Under a box-section boom, two upright steel plates, 20 thick and 280 apart inside, hold the pin of the lifting cylinder. This part must tie them together ahead of the pin so that they stay parallel. With the pin's centre as datum, the boom's underside is 95 above it. The plates' lower edge rises forward at 17.5°, from near the pin to 110 above it at 800 ahead. The cylinder's cross head fills a circle of 65 radius round the pin, and its rod leaves rearward. It pushes with up to 713 kN; count 5 % of that as a side load. Twelve a year, outdoors.

Each plate hangs below the boom like a tongue, stiff in its own plane and weak sideways. A flat web across the two turns them into an open box, which is all this part has to do.

I laser cut it from 12 mm S355: a plain rectangle of 600 x 280, as wide as the space between the plates. The side load is 0.05 x 713 = 36 kN. It acts across the web, so the section that shears is 280 x 12, at 11 MPa. Even if the web alone led it to its front end, 680 ahead of the pin, it would bend on edge at 36 000 x 680 / (12 x 280² / 6) = 156 MPa, under half the 355 of the steel. So the thickness is there for sound fillet welds and stiffness, not strength.

The web lies parallel to the sloping lower edge and about 8 inside it, which leaves a ledge for the weld. Its length follows from the two ends. Forward it stops where the wedge under the boom closes, and rearward it ends about 137 from the pin, well clear of the cross head.

The part in CadQuery (millimetres):

```python
"""Luff web. The origin is the middle of its front lower edge, 680 ahead of the pin and 80 above it; x runs rearward down the slope, z up toward the boom."""

import cadquery as cq

BASE_W = 280

LUFF_WEB_T = 12

result = cq.Workplane("XY").box(600, BASE_W, LUFF_WEB_T, centered=(False, True, False))
```
